When no implement is connected, a mobile robot's power plug needs a place to be screwed down, so that it neither dangles nor fills with mud.

- The plug points down. Below its 39 mm shoulder it has a male M30 x 1.5 thread, 12 mm long. The shoulder must seat fully.
- The holder stands on a flat plate and is fixed by one M6 x 16 cap screw on its axis, put in from above. The head is 10 mm across and 6 mm high.
- 11 mm of that screw must remain below the holder's base for the plate and thread.
- Another screw head begins 27 mm from the axis.
- Outdoors, with knocks from boots and tools; screwed and unscrewed daily by hand.
- Yearly need: 100.

A round part with an internal thread is lathe work, and 100 a year come from 45 mm bar. I choose 6061-T6: it threads well and needs no coating outdoors.

The screw fixes the floor: 16 - 11 = 5 mm. Its head then ends 11 mm above the base. At a height of 29 mm the plug's nose stops at 17, so 6 mm stay free between them.

The M30 x 1.5 thread runs 15 mm down from the rim, 3 more than the plug's, so the shoulder seats before the thread ends. Below it the bore continues at 28.5 mm, the thread's drilled size.

An outside diameter of 42 mm leaves 6 mm of wall round the thread against knocks. With a 1 mm chamfer, the rim's flat is 40 mm across and carries the whole 39 mm shoulder. It also stays 6 mm clear of the neighbouring screw head.

While an implement is connected, the cup stands open to the rain, and the screw shuts the hole in its floor. Without a drain it holds water 24 mm deep, into which the plug's nose is then screwed. So I drill a 5 mm hole through the wall, centred 7 mm above the base. It cuts 0.5 mm into the floor's edge, so that no puddle stays, and its top is 4.5 mm below the thread and 7.5 mm below the plug's nose.

The part in CadQuery (millimetres):

```python
"""Plug cup."""

import cadquery as cq

CLEAR = {3: 3.4, 4: 4.5, 5: 5.5, 6: 6.6, 8: 9, 10: 11, 12: 13.5, 16: 17.5}
PLUG_THREAD = 30
PLUG_PITCH = 1.5
CUP_H, CUP_FLOOR, CUP_THREAD_L, CUP_BORE_R = 29, 5, 15, (PLUG_THREAD - PLUG_PITCH) / 2
CUP_DRAIN_D, CUP_DRAIN_Z = 5, CUP_FLOOR + 2  # it cuts 0.5 into the floor's edge, so that no puddle stays

cup = (
    cq.Workplane("XY")
    .circle(21)
    .extrude(CUP_H)
    .edges("%CIRCLE")
    .chamfer(1)
    .faces(">Z")
    .workplane(origin=(0, 0, CUP_H))
    .hole(2 * CUP_BORE_R, CUP_H - CUP_FLOOR)
    .faces(">Z")
    .workplane(origin=(0, 0, CUP_H))
    .hole(PLUG_THREAD, CUP_THREAD_L)
    .faces(">Z")
    .workplane(origin=(0, 0, CUP_H))
    .hole(CLEAR[6])
)

# through the wall, and short of the screw's head
drain = cq.Workplane("XZ", origin=(0, -18, CUP_DRAIN_Z)).circle(CUP_DRAIN_D / 2).extrude(6, both=True)

result = cup.cut(drain)
```
